- Last wheel and output shaft of a micro servo, in one piece or several. Datum: output axis; z = 0 at the wheel's underside.
- Driving pinion: 7 teeth, module 0.4, shift +0.45, tip radius 1.95 mm, 6.0 mm away, up to z = 4.0. Reduction 23:7, 20°, 0.03 mm backlash.
- Cover: 4.98 mm bore from z = 5.05 to 6.05. Two stop ribs, from 3.0 mm radius outward and z = 4.2 upward, begin 115° either side of centre; travel must end at 95°.
- Sensor shaft from below: 1.2 mm, ending at z = 3.5, with a flat 0.35 mm off its axis on the last 2.2 mm; at mid-travel the flat faces the centre from which the ribs' 115° are measured. It must turn without play.
- Horns: 20-tooth spline, 4.8 mm across, socket 2.3 mm deep. A 2 mm screw enters 4.2 mm.
- 123 N·mm at stall, 25 N from the link, 50 N push on the horn.
- 200,000 yearly, for damp garages.

The wheel takes 123 / 4.6 = 27 N at stall. I estimate 70 MPa at its roots, to be tested, which is too much for acetal. PBT-GF30 carries it and hardly swells, so spline and socket keep their fit. One moulding joins wheel, stop lug, 4.9 mm journal and spline.

The wheel has 23 teeth and a 4 mm face. A lug 40° wide reaches 3.9 mm radius and meets the ribs at 95°.

The shaft's socket is 1.19 mm, a press of 0.01 mm at most, since more could split the hub. It is round at its mouth, where the side load bears, and keyed further in. Two small crush ribs on the key take out the play.

The screw's pilot is 4.7 mm deep and ends in a cone. That leaves 0.55 mm of plastic over the socket at the cone's tip and more around it, to pass a push on the horn into the shaft. A ring cored 2.3 mm deep from below evens out the walls.

The model, in FreeCAD:

```python
"""Output gear."""

import math

import FreeCAD as App
import Part
from FreeCAD import Vector

UPPER_SEAM = 15.4
TOWER_TOP = 26.2
DRAFT = 0.5
LEAD_IN = 0.15
INSIDE_R = 0.3
END_PLAY = 0.2
SOCKET_PRESS = 0.01  # on the diameter at most, the sensor shaft in the output gear: the socket may only come out larger, and the key's ribs then grip
STAGES = ((0.2, 9, 47, 0.9), (0.3, 9, 31, 1.1), (0.4, 7, 23, 1.8), (0.4, 7, 23, 4))
TIP_RADII = ((1.18, 4.82), (1.8, 4.79), (1.95, 4.83), (1.95, 4.83))  # pinion, wheel
PRESSURE_ANGLE = 20
SHIFTS = (0.45, 0.6, 0.45, 0.45)  # modules, plus on pinions and minus on wheels
TIP_CLEARANCE = 0.25  # modules
BACKLASH = 0.03  # in each mesh
WHEEL_GAP = 0.25
GATE_WELL = (1.3, 0.25)  # across, deep: it sinks a gate's scar under the running face
THRUST_BOSS = (2.6, 0.2)  # across, high
CENTRES = [module * (pinion + wheel) / 2 for module, pinion, wheel, _ in STAGES]
WHEEL_Z = [UPPER_SEAM + THRUST_BOSS[1] + sum(stage[3] + WHEEL_GAP for stage in STAGES[:k]) for k in range(4)]
SPLINE_D = 4.8
SPLINE_TEETH = 20
SPLINE_DEPTH = 0.25
SPLINE_LAND = 0.25  # of the pitch, at crest and root
SHAFT_TOP = 28.9
SHAFT_EDGE = 0.25
HORN_PILOT = 1.7
HORN_PILOT_DEPTH = 4.7
HORN_PILOT_POINT = 1.5  # long: it follows the screw's point and backs the socket's floor, which bears a push on the horn
JOURNAL_D = 4.9
THRUST_D = 5.6
TOWER_ROOF = 1
OUTPUT_RECESS = (1.7, 2.8, 2.3)  # inner radius, outer radius, depth
OUTPUT_WELL_R = 3.7  # the underside is sunk this far out, for the gates
LUG_R = 3.9
LUG_ANGLE = 40
CEILING = TOWER_TOP - TOWER_ROOF
SENSOR_D = 1.2
SENSOR_FLAT = 0.35  # from the axis
SENSOR_SOCKET = 3.5  # in the output gear
SENSOR_KEYS = (2.8, 2.2)  # length of the lower flat, of the upper
KEY_RAMP = 0.4
KEY_RIB = (0.15, 0.03)  # radius, how far it is crushed
KEY_RIB_PITCH = 0.7
HORN_GRIP = (4, 0.01)  # teeth that stand proud and hold it on the spline, by how much
TAPPING_D = 2
TAPPING_TIP = 0.3

ORIGIN, UP = Vector(0, 0, 0), Vector(0, 0, 1)


def polar(radius, degrees, z=0):
    return Vector(radius * math.cos(math.radians(degrees)), radius * math.sin(math.radians(degrees)), z)


def under(z):
    return App.Placement(Vector(0, 0, z), App.Rotation(Vector(1, 0, 0), 180))


def polygon(points):
    return Part.Face(Part.makePolygon(points + points[:1]))


def revolved(*corners):
    """Full turn about Z of an outline given by radius and height."""
    return polygon([Vector(r, 0, z) for r, z in corners]).revolve(ORIGIN, UP, 360)


def crush_ribs(places, radius, height):
    """Round ribs that rise from each place, with a cone to lead the part in."""
    rib = revolved((0, 0), (radius, 0), (radius, height - 2 * radius), (radius / 3, height), (0, height))
    return [rib.transformed(place.toMatrix()) for place in places]


def key_ribs(plane, height):
    """Two crush ribs on the sensor shaft's flat, which take all play out of the feedback."""
    radius, crush = KEY_RIB
    places = [plane * App.Placement(Vector(SENSOR_FLAT + radius - crush, side * KEY_RIB_PITCH / 2, 0), App.Rotation()) for side in (-1, 1)]
    return crush_ribs(places, radius, height)


def spline_outline(z, is_socket=False):
    """Shaft and horn share it; in the horn's socket a few teeth stand proud, for a light press."""
    crest, pitch = SPLINE_D / 2, 360 / SPLINE_TEETH
    land, (gripping, proud) = SPLINE_LAND / 2, HORN_GRIP
    corners = []
    for k in range(SPLINE_TEETH):
        grip = proud if is_socket and k % (SPLINE_TEETH // gripping) == 0 else 0
        root = crest - SPLINE_DEPTH - grip
        corners += [polar(r, (k + part) * pitch, z) for r, part in ((crest, -land), (crest, land), (root, 0.5 - land), (root, 0.5 + land))]
    return polygon(corners)


def gear_outline(stage, is_pinion):
    """Shifted involute teeth, the first of them on +X. Below the working flank, one full curve runs into the root."""
    module, pinion, wheel, _ = STAGES[stage]
    pinion_tip, wheel_tip = TIP_RADII[stage]
    teeth, shift, tip, mate_tip = (pinion, SHIFTS[stage], pinion_tip, wheel_tip) if is_pinion else (wheel, -SHIFTS[stage], wheel_tip, pinion_tip)
    root = CENTRES[stage] - mate_tip - TIP_CLEARANCE * module
    alpha = math.radians(PRESSURE_ANGLE)
    base = module * teeth / 2 * math.cos(alpha)
    mate_base = CENTRES[stage] * math.cos(alpha) - base
    at_base = (math.pi / 2 + 2 * shift * math.tan(alpha) - BACKLASH / module / 2) / teeth + math.tan(alpha) - alpha

    def roll(radius):
        return math.acos(min(base / radius, 1))

    def half_tooth(radius):
        return math.degrees(at_base - math.tan(roll(radius)) + roll(radius))

    foot = math.hypot(base, max(CENTRES[stage] * math.sin(alpha) - math.sqrt(mate_tip**2 - mate_base**2), 0))
    flank = [foot + (tip - foot) * part for part in (0, 0.05, 0.15, 0.4, 0.7, 1)]
    half_pitch, heading = 180 / teeth, half_tooth(foot) - math.degrees(roll(foot))
    run = (polar(foot, half_tooth(foot) - half_pitch).x - root) / polar(1, heading - half_pitch).x
    edges = []
    for k in range(teeth):
        middle, following = 2 * half_pitch * k, 2 * half_pitch * (k + 1)
        rising, falling, gap = Part.BSplineCurve(), Part.BSplineCurve(), Part.BSplineCurve()
        rising.interpolate([polar(r, middle - half_tooth(r)) for r in flank])
        crest = Part.Arc(*(polar(tip, middle + side * half_tooth(tip)) for side in (-1, 0, 1)))
        falling.interpolate([polar(r, middle + half_tooth(r)) for r in reversed(flank)])
        start, end = polar(foot, middle + half_tooth(foot)), polar(foot, following - half_tooth(foot))
        # Quadratic, and it touches the root circle halfway
        gap.buildFromPolesMultsKnots(
            [start, start - polar(run, middle + heading), end - polar(run, following - heading), end],
            [3, 1, 3], [0, 0.5, 1], False, 2)
        edges += [curve.toShape() for curve in (rising, crest, falling, gap)]
    return Part.Face(Part.Wire(edges))


face, base = STAGES[3][3], WHEEL_Z[3]
thrust, journal, top = CEILING - END_PLAY - base, TOWER_TOP + END_PLAY - base, SHAFT_TOP - base
inner, outer, depth = OUTPUT_RECESS
gear = gear_outline(3, False).extrude(Vector(0, 0, face))

# Thrust shoulder, stop lug, journal and spline
shoulder = Part.makeCylinder(THRUST_D / 2, thrust - face, Vector(0, 0, face))
lug = Part.makeCylinder(LUG_R, thrust - face, Vector(0, 0, face), UP, LUG_ANGLE)
lug.rotate(ORIGIN, UP, -LUG_ANGLE / 2)
bearing = Part.makeCylinder(JOURNAL_D / 2, journal - thrust, Vector(0, 0, thrust))
spline = spline_outline(journal).extrude(Vector(0, 0, top - journal))
gear = gear.multiFuse([shoulder, lug, bearing, spline]).removeSplitter()
edge = revolved((SPLINE_D / 2 - SHAFT_EDGE, top), (SPLINE_D / 2 + SHAFT_EDGE, top - 2 * SHAFT_EDGE), (SPLINE_D / 2 + SHAFT_EDGE, top))
edge.rotate(ORIGIN, UP, 180 / SPLINE_TEETH)  # its seam lies between two teeth
gear = gear.cut(edge)

# Cored underside with the well of its gates, and pilot hole of the horn screw
inset = depth * math.tan(math.radians(2 * DRAFT))
recess = revolved((inner, 0), (outer, 0), (outer - inset, depth), (inner + inset, depth))
recess = recess.makeFillet(INSIDE_R, [e for e in recess.Edges if e.BoundBox.ZMin > depth - 0.01])
gear = gear.cut(recess)
well = Part.makeCylinder(OUTPUT_WELL_R, GATE_WELL[1]).cut(Part.makeCylinder((inner + outer) / 2, GATE_WELL[1]))
gear = gear.cut(well)
pilot = revolved(
    (0, top - HORN_PILOT_DEPTH),
    (TAPPING_TIP / 2, top - HORN_PILOT_DEPTH),
    (HORN_PILOT / 2, top - HORN_PILOT_DEPTH + HORN_PILOT_POINT),
    (HORN_PILOT / 2, top - (TAPPING_D - HORN_PILOT) / 2),
    (TAPPING_D / 2, top),
    (0, top),
)
gear = gear.cut(pilot)

# Socket of the sensor shaft: round at its mouth, where the side load bears, and keyed further in
bore, mouth = (SENSOR_D - SOCKET_PRESS) / 2, SENSOR_D / 2 + LEAD_IN
socket = revolved((0, 0), (mouth, 0), (bore, mouth - bore), (bore, SENSOR_SOCKET), (0, SENSOR_SOCKET))
key = SENSOR_SOCKET - SENSOR_KEYS[1] + END_PLAY
flat = polygon([
    Vector(x, -SENSOR_D / 2, z)
    for x, z in ((SENSOR_D / 2, key), (SENSOR_D / 2, SENSOR_SOCKET), (SENSOR_FLAT, SENSOR_SOCKET), (SENSOR_FLAT, key + KEY_RAMP))
]).extrude(Vector(0, SENSOR_D, 0))
socket = socket.cut(flat)
for rib in key_ribs(under(SENSOR_SOCKET), SENSOR_SOCKET - key - KEY_RAMP):
    socket = socket.cut(rib)
gear = gear.cut(socket)

result = gear.removeSplitter()
Part.show(result)
```
